The operator of a handheld welder sets its speed with a small knob inside the loop of the rear handle, often with gloves on. 1,000 knobs a year.

Heights count from the handle's face, on the axis of the potentiometer:
- The potentiometer's shaft is Ø4 and ends at 8 mm. From 3 mm up it has a flat that leaves 3 mm of thickness.
- Its fixing nut is Ø11 and 2 mm high.
- A collar on the handle, bore Ø16 and 2 mm high, surrounds the knob's foot.
- It turns through 270° and must not rub on nut, face or collar.
- It goes on once the handle is closed, by hand, without a screw, and must not work loose.
- Plastic dust and greasy fingers.

With no screw allowed, the knob must hold by its own grip on the shaft. Acetal is springy enough for a press fit and moulds well at this size.

The D-shaped bore is Ø4.1, and 3.1 mm over the flat, so it slides on the shaft; it is 5 mm long, over the whole flat. A ring-shaped pocket round it leaves a hub about 1.5 mm thick that can stretch a little, and avoids a thick lump that would sink in the mould.

A bore 0.08 mm under the shaft's size, gripping all round, is too tight to go on by hand. Stretched by 2%, the acetal hub (2,700 MPa) presses on the shaft with about 24 MPa; over 60 mm² and with a friction of 0.2 that takes about 290 N, where a thumb gives about 100 N. So only three ribs in the bore grip the shaft, from 4 to 8 mm up, one on the flat and two on the round, each 0.3 mm wide and 0.09 mm high. The shaft crushes them by about 0.04 mm. At the acetal's yield, about 65 MPa, their 3.6 mm² take about 47 N, and at half as much pressure again about 70 N; the wide mouth guides the shaft in. If the acetal relaxes by half, about 23 N still hold the knob.

The foot is Ø14.5, which leaves 0.75 mm to the collar all round, and starts 0.5 mm above the handle's face. A Ø11.6 recess, up to 3 mm, clears the nut. The knob narrows to Ø12 at its top, 10 mm up. Twelve flutes give gloved fingers something to turn; they widen toward the top, so they leave the mould with the rest.

CAD program (CadQuery, mm):

```python
"""Speed knob."""

from math import sqrt
import cadquery as cq

PLAY = 0.1  # of the bore on the shaft
RIB_WIDTH, RIB_HEIGHT = 0.3, 0.09  # the shaft crushes 0.04 of the height

# A round section with one flat.
d = 4 + PLAY
over_flat = 3 + PLAY
flat_x = over_flat - d / 2
flat_y = sqrt((d / 2) ** 2 - flat_x**2)
seat = (
    cq.Workplane("XY", origin=(0, 0, 3))
    .moveTo(flat_x, -flat_y)
    .lineTo(flat_x, flat_y)
    .threePointArc((-d / 2, 0), (flat_x, -flat_y))
    .close()
    .extrude(5)
)

# Three ribs are left standing in the bore: one on the flat, two on the round.
for angle, wall in ((0, flat_x), (120, d / 2), (240, d / 2)):
    rib = (
        cq.Workplane("XY", origin=(0, 0, 4))
        .center(wall, 0)
        .rect(2 * RIB_HEIGHT, RIB_WIDTH)
        .extrude(4)
        .rotate((0, 0, 0), (0, 0, 1), angle)
    )
    seat = seat.cut(rib)

groove = (
    cq.Workplane("XZ")
    .polyline([(3.5, 3), (5.3, 3), (5.1, 8), (3.7, 8)])
    .close()
    .revolve(360, (0, 0), (0, 1))
)

flute = cq.Solid.makeCone(1.8 / 2, 2.4 / 2, 7)
flutes = (
    cq.Workplane("XY", origin=(0, 0, 3.5))
    .polarArray(15 / 2, 0, 360, 12)
    .eachpoint(lambda loc: flute.moved(loc))
)

result = (
    cq.Workplane("XZ")
    .polyline([(0, 0.5), (14.5 / 2, 0.5), (13.5 / 2, 9), (12 / 2, 10), (0, 10)])
    .close()
    .revolve(360, (0, 0), (0, 1))
    .cut(cq.Workplane("XY").circle(11.6 / 2).extrude(3))
    .cut(seat)
    .cut(groove)
    .cut(flutes)
)
```
